This part closes the top of a DN50 gate valve and holds its stem's bearing. Heights are from the joint with the body.
- Body: flat rim, four M10 x 25 screws at ±27 mm along and ±49.5 mm across the pipe, at least 15 mm engaged. Their heads must be sealed from damp.
- Gasket: a 3.2 mm high, 3.5 mm wide bead on a 62 x 96 mm rectangle with 23 mm corners, and 15 mm eyes round the screws; squeeze about 20%.
- The open wedge, 33 x 67 mm, rises to 17 mm.
- On the stem axis, from the top face at 55.5 mm down: a stack 32 mm across and 27.75 mm deep, then a bush that needs a 26.5 mm finished bore.
- A bracket on the top face, held by two M10 screws at ±29.5 mm across the pipe, reaching 18 mm in.
- Loads: 16 bar; 9 kN from the stem, up or down.
- 3,000 a year, one sand core at most.

Pressure inside the gasket lifts the bonnet with 9.6 kN and the stem adds 9, so the joint must be stiff. A land 1 mm high bears straight on the rim, and four M10 screws at 25 Nm clamp it with about 50 kN. The gasket lies in a 2.5 mm deep groove, which squeezes it 22%.

I cast it in ductile iron as a dome with a neck rising through it. The hollow is open below and drafted, so one short core forms it. Its roof, at 21 mm, leaves the wedge nearly 4 mm.

The neck's pocket is 32 mm across. The ledge under it is 6.75 mm thick, and 9 kN shears it with only 13 MPa. I bore the 27 mm hole below it to take 0.25 mm of epoxy; the pocket's wall stays bare for its close fit.

The bosses' counterbores are 14.5 mm deep. The 10 mm heads sink 4.5 mm, which leaves room for a poured seal.

The part in build123d (millimetres):

```python
"""Bonnet. Here z = 0 is the underside of its plate, 1 mm above the joint with the body."""

from functools import cache
from math import radians, tan
from build123d import *

DRAFT = 1.2
ROOT = 3
SEAM = 1.2
TAPER = tan(radians(DRAFT))
BASE, TOP = [(Align.CENTER, Align.CENTER, end) for end in (Align.MIN, Align.MAX)]
FLANGE_D = 165
AXIS = FLANGE_D / 2
SCREW_D, SCREW_PITCH, SCREW_CLEAR, COUNTERBORE = 10, 1.5, 11, 19
NECK_TAP = 23
TAP_RUN = 3
SCREW_X, SCREW_Y, GLAND_SCREW_Y = 27, 49.5, 29.5
SCREWS = [(x, y) for x in (-SCREW_X, SCREW_X) for y in (-SCREW_Y, SCREW_Y)]
GLAND_SCREWS = [(0, -GLAND_SCREW_Y), (0, GLAND_SCREW_Y)]
JOINT_BOW, JOINT_GAP, LAND_R = 4.5, 1, 10.5
BEAD_X, BEAD_Y, BEAD_R = 31, 48, 23
BEAD_GROOVE_W = 5.5
BEAD_GROOVE_H = 2.5
EYE_SEAT = 17
PLATE_T, PLATE_R, PLATE_EDGE = 7.5, 12.3, 2.5
BOSS_R, BOSS_H, BOSS_EDGE = 12.5, 23, 1.5
DOME_X, DOME_Y, DOME_H = 25.5, 45, 45.5
DOME_BOW, DOME_ARCH, DOME_ROUND = 5, 26, 12
NECK_D, NECK_H = 54, 54.5
LOBE_W, LOBE_Y, LOBE_R = 26, 45.5, 9
ROOM_X, ROOM_Y, ROOM_R, ROOF = 21.5, 38, 10, 20
NECK_BORE, POCKET_D, LEAD_IN, SCREW_SEAT = 27, 32, 1, 8.5
LANDS = (0, 5.5, 11)
LAND_T = 3
END_PLAY = 0.25
COLLAR_H = LANDS[-1] + LAND_T
SPIGOT_H = 7.5
NECK_HEAD = 6
POCKET_H = SPIGOT_H + END_PLAY + COLLAR_H + NECK_HEAD


def slope(angle):
    return tan(radians(angle))


def level(part, z):
    return part.edges().filter_by(lambda e: abs(e.bounding_box().min.Z - z) + abs(e.bounding_box().max.Z - z) < 0.01)


def creases(part, where=lambda at: True):
    """The edges at which two faces meet at an angle, picked by their middles."""
    normals = {}
    for face in part.faces():
        for edge in face.edges():
            normals.setdefault(edge, []).append(face.normal_at(edge @ 0.5))
    return [edge for edge, n in normals.items() if len(n) == 2 and n[0].dot(n[1]) < 0.99 and where(edge @ 0.5)]


def bowed(x, y, bow, margin=0):
    """A plan with flat ends and bowed sides, grown by a margin."""
    with BuildSketch() as plan:
        with BuildLine():
            for s in (1, -1):
                ThreePointArc((s * x, -y), (s * (x + bow), 0), (s * x, y))
                Line((-x, s * y), (x, s * y))
        make_face()
        if margin:
            offset(amount=margin)
    return plan.sketch


def joint_plan(margin):
    return bowed(SCREW_X, SCREW_Y, JOINT_BOW, margin)


def neck_plan():
    with BuildSketch() as plan:
        RectangleRounded(LOBE_W, 2 * LOBE_Y, LOBE_R)
        Circle(NECK_D / 2)
        fillet(plan.vertices().filter_by(lambda v: abs(v.X) > 1 and abs(v.Y) < NECK_D / 2 and abs(v.Y) > 1), 2 * ROOT)
    return plan.sketch


def bead_plan(width):
    with BuildSketch() as plan:
        RectangleRounded(2 * BEAD_X + width, 2 * BEAD_Y + width, BEAD_R + width / 2)
        RectangleRounded(2 * BEAD_X - width, 2 * BEAD_Y - width, BEAD_R - width / 2, mode=Mode.SUBTRACT)
    return plan.sketch


def tapped_hole(depth):
    """An M10 blind hole downward from z = 0, with its drilled run and point."""
    core, floor = (SCREW_D - SCREW_PITCH) / 2, -depth - TAP_RUN
    return turned((0, 0), (SCREW_D / 2, 0), (SCREW_D / 2, -depth), (core, -depth), (core, floor), (0, floor - core * slope(20)))


def turned(*points):
    """A solid about z from points (radius, height)."""
    with BuildPart() as solid:
        with BuildSketch(Plane.XZ):
            Polygon(*points, align=None)
        revolve(axis=Axis.Z)
    return solid.part


@cache
def dome():
    """The bonnet's dome with the lobed neck that rises through it."""
    with BuildPart() as part:
        with BuildSketch():
            add(bowed(DOME_X, DOME_Y + 1, DOME_BOW))
        extrude(amount=NECK_H, taper=2 * DRAFT)
        with BuildSketch(Plane.YZ) as arch:
            Trapezoid(2 * DOME_Y, DOME_H, 90 - 2 * DRAFT, align=BASE[1:])
            fillet(arch.vertices().group_by(Axis.Y)[-1], DOME_ARCH)
        extrude(amount=AXIS, both=True, mode=Mode.INTERSECT)
        fillet(creases(part.part, lambda at: at.Z > 1), DOME_ROUND)
        with BuildSketch(Plane.XY.offset(NECK_H)):
            add(neck_plan())
        extrude(amount=-NECK_H, taper=-DRAFT)
        fillet(creases(part.part, lambda at: 1 < at.Z < NECK_H - 1), ROOT)
        fillet(level(part.part, NECK_H), SEAM)
    return part.part


@cache
def bonnet_outside():
    with BuildPart() as bonnet:
        with BuildSketch():
            add(joint_plan(PLATE_R))
        extrude(amount=PLATE_T, taper=DRAFT)
        fillet(level(bonnet.part, PLATE_T), PLATE_EDGE)
        add(dome())
        fillet(creases(bonnet.part, lambda at: at.Z > 1), ROOT)
        with BuildPart(mode=Mode.PRIVATE) as boss:
            Cone(BOSS_R, BOSS_R - BOSS_H * TAPER, BOSS_H, align=BASE)
            fillet(level(boss.part, BOSS_H), BOSS_EDGE)
        with Locations(*SCREWS):
            add(boss.part)
        fillet(creases(bonnet.part, lambda at: at.Z > 1), BOSS_EDGE)
        fillet(level(bonnet.part, 0), SEAM)
    return bonnet.part


@cache
def bonnet_room(below=0):
    """The hollow that the wedge rises into."""
    with BuildPart() as room:
        with BuildSketch(Plane.XY.offset(ROOF)):
            RectangleRounded(2 * ROOM_X - 2, 2 * ROOM_Y - 2, ROOM_R)
        extrude(amount=-ROOF - below, taper=-2 * DRAFT)
        fillet(level(room.part, ROOF), ROOT + 1)
    return room.part


pocket, lead = NECK_H - POCKET_H, LEAD_IN * slope(30)
with BuildPart() as bonnet:
    add(bonnet_outside())
    with BuildSketch():
        add(joint_plan(LAND_R))
    extrude(amount=-JOINT_GAP)
    add(bonnet_room(JOINT_GAP), mode=Mode.SUBTRACT)
    with BuildSketch(Plane.XY.offset(-JOINT_GAP)):
        add(bead_plan(BEAD_GROOVE_W))
        with Locations(*SCREWS):
            Circle(EYE_SEAT / 2)
    extrude(amount=BEAD_GROOVE_H, mode=Mode.SUBTRACT)
    # the neck bush's wetted bore, which is coated, and the grease-packed thrust pocket, each with a lead-in for its O-ring
    add(turned((0, 0), (NECK_BORE / 2, 0), (NECK_BORE / 2, pocket - LEAD_IN), (NECK_BORE / 2 + lead, pocket), (POCKET_D / 2, pocket),
               (POCKET_D / 2, NECK_H - LEAD_IN), (POCKET_D / 2 + lead, NECK_H), (0, NECK_H)), mode=Mode.SUBTRACT)
    with Locations(*[(x, y, NECK_H) for x, y in SCREWS]):
        CounterBoreHole(SCREW_CLEAR / 2, COUNTERBORE / 2, NECK_H - SCREW_SEAT)
    with Locations(*[(x, y, NECK_H) for x, y in GLAND_SCREWS]):
        add(tapped_hole(NECK_TAP), mode=Mode.SUBTRACT)

result = bonnet.part
```
